The outer end of a robot's left knee pin, 16 mm thick, needs a support that comes off so that the shin can be put in. The support sits on a flat rib of the thigh, 22 mm wide. Measured from the knee axis, the rib has M8 threads 70 and 96 mm up and 6 mm dowels, standing out 6 mm, at 59 and 107 mm up, all 9 mm behind the axis. A cover is screwed to the support's outside with two M4 screws, 50 and 83 mm up on the same line; it stands on a 13 mm post round each. The pin presses with 4.1 kN along the thigh and up to 0.7 kN across it. Its end is secured by a screw with a 24 mm washer. Volume: 20 a year.

The support must bring its bore into line with the pin's other bearing each time it is refitted. Screws with play can't do that, so the two dowels fit in 6.02 mm holes, and the M8 screws pass through 9 mm ones.

A flat plate does the job, milled from 7075. At 8 mm thickness the pin presses with 4.1 kN / (16 x 8 mm²) = 32 MPa, and the dowels are fully covered. The pin's bore is 16.02 mm with a lead-in.

The outline is a 19 mm radius round the pin, which leaves an 11 mm wall and a full seat for the washer. It narrows by straight tangents to a 12 mm radius at the top, beyond the upper dowel. Two M4 threads for the cover lie on the line of the screws, one below them and one between. The upper one is 13 mm from both M8 screws, whose 13 mm heads leave just 13 mm between them, so a 13 mm post has no gap there. The cover's designer is therefore asked to make that post 12 mm thick, which clears each head by 0.5 mm. The support's threads stay where the brief has them.

The part in FreeCAD (millimetres):

```python
"""Left knee cheek. Carries the outer end of the knee pin, under the thigh cover; two dowels bring its bore into line.
The origin lies 385 above the knee axis, and 48.15 inward of the cheek's inner face; x runs outward, y to the rear, z up the thigh."""

import math
import FreeCAD as App
import Part
from FreeCAD import Vector

THIGH = 385
CLEARANCE = {2.5: 2.9, 3: 3.4, 4: 4.5, 5: 5.5, 6: 6.6, 8: 9}
SLIP = 0.02
LEAD_IN = 0.4
X = Vector(1, 0, 0)


def polar(r, angle):
    return r * math.cos(math.radians(angle)), r * math.sin(math.radians(angle))


def drilled(at, d, deep):
    """A hole outward from a point."""
    return Part.makeCylinder(d / 2, deep, at, X)


def lead_in(at, d):
    return Part.makeCone(d / 2 + LEAD_IN, d / 2 - 0.1, LEAD_IN + 0.1, at, X)


def bored(at, d, deep):
    """A seat outward from a point, with its lead-in."""
    return drilled(at, d, deep).fuse(lead_in(at, d))


def belt(disc0, disc1, x):
    """A face at x of two discs (y, z, radius), joined by their tangents."""
    (a0, b0, r0), (a1, b1, r1) = disc0, disc1
    along = math.degrees(math.atan2(b1 - b0, a1 - a0))
    off = math.degrees(math.acos((r0 - r1) / math.hypot(a1 - a0, b1 - b0)))
    p, q = ([Vector(x, a, b) + Vector(0, *polar(r, along + turn)) for turn in turns]
            for a, b, r, turns in ((a0, b0, r0, (off, 180, -off)), (a1, b1, r1, (-off, 0, off))))
    edges = [
        Part.Arc(*p).toShape(),
        Part.LineSegment(p[2], q[0]).toShape(),
        Part.Arc(*q).toShape(),
        Part.LineSegment(q[2], p[0]).toShape(),
    ]
    return Part.Face(Part.Wire(edges))


SHIN_X, SHIN_T, KNEE_PLAY = 28, 38, 0.3  # the play lies between the fork and the flanges of the shin's bushes
CHEEK_X = SHIN_X + SHIN_T / 2 + 1 + KNEE_PLAY / 2
CHEEK_T = 8
RIB_Y, RIB_SCREWS, RIB_DOWELS, RIB_DOWEL = 9, (-THIGH + 70, -THIGH + 96), (-THIGH + 59, -THIGH + 107), 6
THIGH_COVER_SCREWS = [(RIB_Y, -THIGH + 50), (RIB_Y, -THIGH + 83)]
KNEE_PIN = 16

cheek = belt((0, -THIGH, 19), (RIB_Y, RIB_DOWELS[1] - 3, 12), CHEEK_X).extrude(X * CHEEK_T)
cheek = cheek.cut(bored(Vector(CHEEK_X, 0, -THIGH), KNEE_PIN + SLIP, CHEEK_T))
for z in RIB_SCREWS:
    cheek = cheek.cut(drilled(Vector(CHEEK_X, RIB_Y, z), CLEARANCE[8], CHEEK_T))
for z in RIB_DOWELS:
    cheek = cheek.cut(bored(Vector(CHEEK_X, RIB_Y, z), RIB_DOWEL + SLIP, CHEEK_T))
for y, z in THIGH_COVER_SCREWS:
    cheek = cheek.cut(drilled(Vector(CHEEK_X, y, z), 4, CHEEK_T))

result = cheek
Part.show(result)
```
